- Takes the torque from a strain wave cup to a rover's wheel, and closes the drive's outer end.
- Datum: the face that carries the wheel disc; depths run inboard.
- Wheel disc: 3 thick, bore 24.3, four M4 screws on a 36 circle, each 15° round from a drum screw, reaching about 6 deep.
- Hub drum: its end face is 8 deep, bore 48.5 with a 0.5 lead-in, outside 72, six M3 threads on a 62 circle. The screws must not stand above the datum face.
- Cup: its boss face is 14.8 deep, 17.5 diameter, bore 7, with six M2 screws and three 2 mm dowels on a 12.5 circle, each dowel midway between two screws. The dowels stand 5.8 out of it.
- The cup may sit off the drum's axis by only about 0.005, and must be guided before its teeth engage, 5 mm from home.
- Torque: 5 N m rated, 10 N m peak.
- Sand lies outside, grease and fine teeth inside.
- Eight needed yearly.

The cup has to run true with the drum, so both pilots are turned in one chucking, 0.005 mm under their measured seats. 6061 is strong enough and quick to turn.

The six small screws only clamp. Torque goes through three hardened dowels: 10 N m / 3 / 6.25 mm = 533 N each. Over the 5.8 mm that each dowel enters, that presses the aluminium with 46 MPa; the holes are 6.5 mm deep.

The drum pilot is 6.5 mm long. Its lead-in and the bore's take 0.5 mm each, so it is centred 5.5 mm from home, 0.5 mm before the cup meets its teeth; a 6 mm pilot would be centred only as they meet. The cup's seat still stands 0.3 mm proud. The flange is 72 x 8 mm like the drum's end, and its M3 screws are countersunk so that the wheel disc lies flat. A 24 mm spigot, 2.5 mm high, centres the disc and stays below its 3 mm thickness.

The M4 holes are blind. With the thread 7.1 mm deep in 14.5 mm of metal, no sand can follow a screw into the reducer.

CAD program (CadQuery, mm):

```python
"""Output hub. z points outboard, and the datum face that carries the wheel disc is at z = 50. Three dowels take the flexspline's torque: 530 N each at the peak of 10 N m."""

import math
import cadquery as cq

PITCH = {2: 0.4, 2.5: 0.45, 3: 0.5, 4: 0.7, 5: 0.8, 6: 1}
CLEAR = {2: 2.4, 2.5: 2.9, 3: 3.4, 4: 4.5, 5: 5.5, 6: 6.6}
SINK = 2.24  # ISO 10642 head, in diameters
LOCATE = 0.005  # taken off a spigot that centres a strain wave set; it and its seat are measured and finished to suit each other
LEAD = 0.5  # lead-in chamfer
CUP_TAP = 7
HUB_TAP = 7.1
STRAIN_WAVE_CUP_L = 25.8  # length over all
STRAIN_WAVE_CUP_BOSS = 17.5  # output boss diameter
STRAIN_WAVE_CUP_BORE = 7  # output boss bore, H7
STRAIN_WAVE_CUP_BPCD = 12.5  # output bolt circle
STRAIN_WAVE_CUP_BN = 6  # output screws
STRAIN_WAVE_CUP_P = 3.6  # how far the input hub stands above the circular spline
TREAD_W = 53
DISC_T = 3
DISC_Z = TREAD_W - DISC_T
HUB_SCREWS, HUB_PCD, HUB_PHASE = 4, 36, -15
RING_SHOULDER_D = 48.5
SPLINE_Z = 13
CUP_Z = SPLINE_Z + STRAIN_WAVE_CUP_L - STRAIN_WAVE_CUP_P
CUP_DOWELS = 3
CUP_DOWEL_D = 2
CUP_DOWEL_DEPTH = 6.5
HUB_FLANGE_D = 72
HUB_FLANGE_T = 8
HUB_FLANGE_PCD = 62
HUB_FLANGE_SCREWS = 6
HUB_END = DISC_Z - HUB_FLANGE_T
HUB_SPIGOT_D, SPIGOT_L, HUB_PILOT_L = 24, 2.5, 6.5  # the pilot is centred in the drum 0.5 before the flexspline meets its teeth


def circle(pcd, count, start=0):
    """The points of a bolt circle."""
    turns = [math.radians(start + 360 * i / count) for i in range(count)]
    return [(pcd / 2 * math.cos(a), pcd / 2 * math.sin(a)) for a in turns]


def drill(body, points, z, d, depth):
    """Blind holes from the face at z: upwards, or downwards where the depth is negative."""
    return body.cut(cq.Workplane("XY", origin=(0, 0, z)).pushPoints(points).circle(d / 2).extrude(depth))


def tap(body, points, z, d, depth):
    """A blind thread, with three pitches of tap drill under it."""
    body = drill(body, points, z, d, depth)
    return drill(body, points, z, d - PITCH[d], depth + math.copysign(3 * PITCH[d], depth))


def steps(*rows):
    """The (radius, z) line of a turned surface with z rising. Rows are (diameter, from z, to z) and, where the corners are broken, their two chamfers: negative in a bore."""
    line = []
    for d, start, end, *broken in rows:
        first, last = broken or (0, 0)
        line += [(d / 2 - first, start), (d / 2, start + abs(first))] if first else [(d / 2, start)]
        line += [(d / 2, end - abs(last)), (d / 2 - last, end)] if last else [(d / 2, end)]
    return line


OUTPUT_HUB = steps((STRAIN_WAVE_CUP_BORE - LOCATE, CUP_Z - 2, CUP_Z, 0.3, 0), (STRAIN_WAVE_CUP_BOSS, CUP_Z, HUB_END - HUB_PILOT_L), (RING_SHOULDER_D - LOCATE, HUB_END - HUB_PILOT_L, HUB_END, LEAD, 0),
                   (HUB_FLANGE_D, HUB_END, DISC_Z, LEAD, LEAD), (HUB_SPIGOT_D, DISC_Z, DISC_Z + SPIGOT_L, 0, LEAD))
CUP_HOLES, HUB_HOLES = circle(STRAIN_WAVE_CUP_BPCD, STRAIN_WAVE_CUP_BN), circle(HUB_PCD, HUB_SCREWS, HUB_PHASE)
CUP_DOWEL_HOLES = circle(STRAIN_WAVE_CUP_BPCD, CUP_DOWELS, -30)

hub = (
    cq.Workplane("XZ")
    .polyline([(0, CUP_Z - 2), *OUTPUT_HUB, (0, DISC_Z + SPIGOT_L)])
    .close()
    .revolve(360, (0, 0, 0), (0, 1, 0))
    .copyWorkplane(cq.Workplane("XY", origin=(0, 0, DISC_Z)))
    .pushPoints(circle(HUB_FLANGE_PCD, HUB_FLANGE_SCREWS))
    .cskHole(CLEAR[3], SINK * 3, 90)
)
hub = tap(hub, HUB_HOLES, DISC_Z, 4, -HUB_TAP)  # blind, to keep sand from the reducer
hub = tap(hub, CUP_HOLES, CUP_Z, 2, CUP_TAP)
hub = drill(hub, CUP_DOWEL_HOLES, CUP_Z, CUP_DOWEL_D, CUP_DOWEL_DEPTH)

result = hub
```
